- Houses a cleaning robot's computer, motor drivers, safety relay and control board, under covers where water may splash.
- Datum: centre of the back. x runs to the machine's left, z up.
- Support: four M6 bosses at x ±150, z −154 and +151.
- Contents: nine units, largest 170 × 100 mm, covering 0.066 m² of the back. Plugs and leads need 102 mm in front of it.
- Heat: 50 W, removed by about 15 m³/h through two 60 mm fans with filters.
- Leads pass through grommets for 36 mm holes: six below, three above, two in the back.
- A flat cover with a soft gasket closes the front, and comes off for service.
- 100 a year.

I fold the box from 2 mm 5052, which bends without cracking and spreads the heat. It is laser cut with all its openings, then anodised.

The back is 400 × 342 mm. The units fill half of it, and the rest is for leads. With walls 105 mm high there are 103 mm inside, just over the 102 mm that the plugs need.

All four walls end in 20 mm flanges turned outward, and the long ones reach into the corners, so only a 0.5 mm joint at each corner interrupts the gasket's seat, and sealant closes it. Twelve holes there take self-clinching M4 nuts, as 2 mm sheet is too thin for threads. Sealant must also close the four corners between the walls, which are open by 0.4 mm along their height and by about 5 mm at the bends.

Air enters low on the left and leaves high on the right, across the units. At 15 m³/h, 50 W warms it by 10 °C. The supports get 8 mm holes to allow for the welded frame.

CAD program (CadQuery, mm):

```python
"""Electronics box, lying on its back: y is the brief's z, and z runs from the back's outer face toward the cover. The tables give heights above the floor, where the datum lies at BOX_Z."""

import cadquery as cq

SIDES = (1, -1)  # left, right
CLEAR = {3: 3.4, 4: 4.5, 5: 5.5, 6: 6.6, 8: 9, 10: 11}  # clearance holes, ISO 273
LIFT_BAR_Z = 480
BOX_BAR_Z = 785
COVER_HOLE = 8  # for the M6 screws of the supports; allows for the welded frame
COOLER_BORE = 56
COOLER_SCREWS = 50
BOX, BOX_T, BOX_Z = (400, 342, 105), 2, 634  # deep enough for the computer's plugs and the bends of their leads
BOX_SCREWS = [(s * 150, z) for s in SIDES for z in (LIFT_BAR_Z, BOX_BAR_Z)]
BOX_FLANGE, BOX_LID_REACH, BOX_LID_PITCH = 20, 12.5, 145
BOX_COOLERS, BOX_COOLER_DEPTH = [(1, 540), (-1, 740)], 55  # side, z: filtered air goes in low on the left and out high on the right
GROMMET_HOLE, GROMMET_DEPTH = 36, 36
GROMMETS = [(-170, -1), (-110, -1), (-55, -1), (60, -1), (115, -1), (170, -1), (-5, 1), (160, 1), (-160, 1)]  # x, bottom or top wall
BACK_GROMMETS = [(-170, 528), (-122, 528)]  # x, height; for the leads from the fuses and contactors behind the box
CLINCH_HOLE = 5.4  # for M4 self-clinching nuts
UNITS = {  # x, z, width over the feet
    "Computer": (105, 715, 170), "Traction driver": (-105, 730, 160),
    "Left brush driver": (-55, 650, 80), "Right brush driver": (-145, 650, 80),
    "Safety relay": (-100, 585, 170), "Fan relay": (-45, 530, 54),
    "Converter": (30, 515, 76), "Inertial unit": (150, 515, 60),
}
BOARD_AT = (105, 598)
BOARD_HOLES = (140, 90)

BOX_LID_SCREWS = [p for s in SIDES for k in (-1, 0, 1) for p in ((s * (BOX[0] / 2 + BOX_LID_REACH), k * BOX_LID_PITCH), (k * BOX_LID_PITCH, s * (BOX[1] / 2 + BOX_LID_REACH)))]
UNIT_SCREWS = [(x + s * (w / 2 - 5), z) for x, z, w in UNITS.values() for s in SIDES]
BOARD_SCREWS = [(BOARD_AT[0] + k * BOARD_HOLES[0] / 2, BOARD_AT[1] + s * BOARD_HOLES[1] / 2) for k in (-1, 0, 1) for s in SIDES]

w, l, h = BOX
t = BOX_T
bend = 2 * t + 1  # room for a bend at the foot of a wall

box = cq.Workplane("XY").box(w - 2 * bend, l - 2 * bend, t, centered=(True, True, False))

# Each side ends in a flange for the gasket; the long ones reach into the corners
for plane, across, along, ear in (("XZ", w, l, t - 0.5), ("YZ", l, w, BOX_FLANGE)):
    wall = across / 2
    fold = (
        cq.Workplane(plane)
        .moveTo(wall - bend, 0)
        .lineTo(wall - 2 * t, 0)
        .tangentArcPoint((wall, 2 * t), relative=False)
        .lineTo(wall, bend)
        .lineTo(wall - t, bend)
        .lineTo(wall - t, 2 * t)
        .tangentArcPoint((wall - 2 * t, t), relative=False)
        .lineTo(wall - bend, t)
        .close()
        .extrude(along / 2 - bend, both=True)
    )
    side = (
        cq.Workplane(plane)
        .moveTo(wall - t, bend)
        .lineTo(wall, bend)
        .lineTo(wall, h - 2 * t)
        .tangentArcPoint((wall + t, h - t), relative=False)
        .lineTo(wall + BOX_FLANGE, h - t)
        .lineTo(wall + BOX_FLANGE, h)
        .lineTo(wall + t, h)
        .tangentArcPoint((wall - t, h - 2 * t), relative=False)
        .close()
        .extrude(along / 2 - t - 0.3, both=True)
    )
    flange = (
        cq.Workplane(plane)
        .moveTo(wall + t + 1, h - t)
        .lineTo(wall + BOX_FLANGE, h - t)
        .lineTo(wall + BOX_FLANGE, h)
        .lineTo(wall + t + 1, h)
        .close()
        .extrude(along / 2 + ear + 1, both=True)
    )
    side = side.union(fold).union(flange)
    box = box.union(side).union(side.rotate((0, 0, 0), (0, 0, 1), 180))

rim = (
    cq.Workplane("XY")
    .box(w + 2 * BOX_FLANGE, l + 2 * BOX_FLANGE, h, centered=(True, True, False))
    .edges("|Z")
    .fillet(14)
)
box = box.intersect(rim)

# Holes in the back
for points, d in ((BOX_SCREWS, COVER_HOLE), (UNIT_SCREWS, CLINCH_HOLE), (BOARD_SCREWS, 4.2), (BACK_GROMMETS, GROMMET_HOLE)):
    box = box.cut(
        cq.Workplane("XY", origin=(0, -BOX_Z, 0)).pushPoints(points).circle(d / 2).extrude(3, both=True)
    )

# Grommets in the bottom and top walls
for wall in SIDES:
    box = box.cut(
        cq.Workplane("XZ", origin=(0, wall * l / 2, GROMMET_DEPTH))
        .pushPoints([(x, 0) for x, side_of in GROMMETS if side_of == wall])
        .circle(GROMMET_HOLE / 2)
        .extrude(3, both=True)
    )

# Lid screws
box = box.cut(
    cq.Workplane("XY", origin=(0, 0, h)).pushPoints(BOX_LID_SCREWS).circle(CLINCH_HOLE / 2).extrude(3, both=True)
)

# Coolers
for s, z in BOX_COOLERS:
    place = cq.Workplane("YZ", origin=(s * w / 2, z - BOX_Z, BOX_COOLER_DEPTH))
    box = box.cut(place.circle(COOLER_BORE / 2).extrude(3, both=True))
    place = cq.Workplane("YZ", origin=(s * w / 2, z - BOX_Z, BOX_COOLER_DEPTH))
    box = box.cut(
        place.rarray(COOLER_SCREWS, COOLER_SCREWS, 2, 2).circle(CLEAR[4] / 2).extrude(3, both=True)
    )

result = box
```
